The back frame of a walking exoskeleton has two uprights, and this part closes it across the top.

- Uprights: 6061 aluminium square tube, 30 mm outside with 2 mm walls, centre lines 260 mm apart. Each ends in a 45° cut, high on the outboard side, reaching 1,450 mm above the floor.
- The finished frame is flush at its outer faces and closed against dirt at both corners.
- If one hip drives at its 120 N m peak while the other rests, the uprights bend unequally. At worst this part is twisted with the whole 120 N m.
- Clinic use, wiped down daily; hands touch it.
- Ten a year.

The part has to continue the uprights' section round two corners, so I take the same stock: 30 × 30 × 2 mm tube in 6061-T6, which welds to them. A saw makes the whole piece, with no fixture to pay for at ten a year.

Both ends are cut at 45° to meet the uprights' own mitres. The top side is 290 mm long, which brings the ends flush with the outer faces, and the underside is 230 mm. Mitres leave no open tube end, so there are no caps to fit or lose.

A closed tube is good in torsion: 120,000 / (2 × 28 × 28 × 2) = 38 MPa of shear. That still holds beside the welds, where the metal softens to about 110 MPa in tension, or roughly 60 in shear. The bar has no holes.

The part in CadQuery (millimetres):

```python
"""Top bar. The origin is its middle, 1,435 mm above the floor; x runs across the back and z up."""

import cadquery as cq

FRAME_X = 130
POST = 30
POST_WALL = 2
TUBE_R = 1
FRAME_SIDE = FRAME_X + POST / 2


def box_tube(length, wide, high, wall):
    bore = cq.Workplane("XY").box(length, wide - 2 * wall, high - 2 * wall)
    return cq.Workplane("XY").box(length, wide, high).edges("|X").fillet(TUBE_R).cut(bore)


# 45 degree mitres, with the long side on top
mitred = (
    cq.Workplane("XZ")
    .polyline([
        (-FRAME_X - POST, POST),
        (FRAME_X + POST, POST),
        (FRAME_X - POST, -POST),
        (-FRAME_X + POST, -POST),
    ])
    .close()
    .extrude(POST, both=True)
)

result = box_tube(2 * FRAME_SIDE, POST, POST, POST_WALL).intersect(mitred)
```
